- Rinses one pH electrode in running water after each sample; six per machine, 360 a year. Soil slurry and potassium chloride.
- Datum: tray surface, on the well's axis.
- A 12 mm electrode comes down on the axis to z -28, the last 40 mm at 25 mm/s. Raised tips pass at z 36.
- The well plugs by hand through a 27.6 mm hole in the tray into a smooth socket: 24.1 mm bore, seat at z -12, bottom at z -37.5. The joint must be watertight.
- All six sockets share one feed of 150 ml/min, which enters each from the side round z -29. The flow must split evenly.
- Overflow: a bought elbow with an M6 stud 3.5 mm long, at z 10 on the right.
- It is taken out for washing.

Water should enter at the bottom and leave at the top, so that it always runs past the electrode. A 1 mm jet in the floor does that. It is by far the narrowest place in each well's feed, so the six share the flow evenly. The tail is turned down to 22 mm, which lets water from the side reach the jet.

The 19 mm bore leaves 3.5 mm round the electrode, and its floor lies 7 mm below the tip. Plunging at 25 mm/s displaces 2.8 ml/s, faster than the port may pass at once. So the top 9 mm widen to 24 mm, where the level rises about half as fast. On the port's side the wall stays 3.5 mm thick for the thread.

The upper body, 26 mm across, rests on the seat, and a groove 21.7 mm across squeezes a 1.5 mm O-ring by 20%. I turn it from 316, for the chloride, mill the mouth and polish it for washing.

CAD program (CadQuery, mm):

```python
"""Rinse well. Fresh water rises from the metering jet in its floor, past the electrode, and runs over into the side port. The wide mouth holds what a dip displaces until the port has passed it."""

import cadquery as cq

LEAD_IN = 0.5
WELL_D = 26
WELL_H = 17
WELL_MOUTH = 24
WELL_PORT_Z = 10
WELL_BORE, WELL_MOUTH_DEPTH, WELL_MOUTH_R = 19, 9, 4.5
WELL_SEAT, WELL_NECK, WELL_NECK_L, WELL_TAIL, WELL_DEPTH, WELL_SUMP, WELL_JET, WELL_PORT = 12, 24, 9, 22, 36.5, -35, 1, 6
O_RING_GROOVE = 2
O_RING_ROOT = 21.7
O_RING_DROP = 4.5


def turned(*outline):
    """Solid of revolution from (diameter, z) corners."""
    return (
        cq.Workplane("XZ")
        .polyline([(d / 2, z) for d, z in outline])
        .close()
        .revolve(360, (0, 0, 0), (0, 1, 0))
    )


def well_body():
    groove, neck = -WELL_SEAT - O_RING_DROP - O_RING_GROOVE / 2, -WELL_SEAT - WELL_NECK_L
    return turned((WELL_JET, -WELL_DEPTH), (WELL_TAIL - 1, -WELL_DEPTH), (WELL_TAIL, LEAD_IN - WELL_DEPTH), (WELL_TAIL, neck - 1), (WELL_NECK, neck),
                  (WELL_NECK, groove), (O_RING_ROOT, groove), (O_RING_ROOT, groove + O_RING_GROOVE), (WELL_NECK, groove + O_RING_GROOVE), (WELL_NECK, -WELL_SEAT),
                  (WELL_D, -WELL_SEAT), (WELL_D, WELL_H - 0.2), (WELL_D - 0.4, WELL_H), (WELL_BORE + 4, WELL_H), (WELL_BORE, WELL_H - 2), (WELL_BORE, WELL_SUMP), (WELL_JET, WELL_SUMP))


def well_mouth():
    """Round but for the pad that the port's thread needs."""
    return (
        cq.Sketch()
        .circle(WELL_MOUTH / 2)
        .push([((WELL_BORE + WELL_D) / 2, 0)])
        .rect(WELL_D, 2 * WELL_D, mode="s")
        .reset()
        .vertices()
        .fillet(WELL_MOUTH_R)
    )


port = cq.Workplane("YZ").center(0, WELL_PORT_Z).circle(WELL_PORT / 2).extrude(WELL_D)
mouth = cq.Workplane("XY", origin=(0, 0, WELL_H)).placeSketch(well_mouth()).extrude(-WELL_MOUTH_DEPTH)

result = well_body().cut(port).cut(mouth)
```
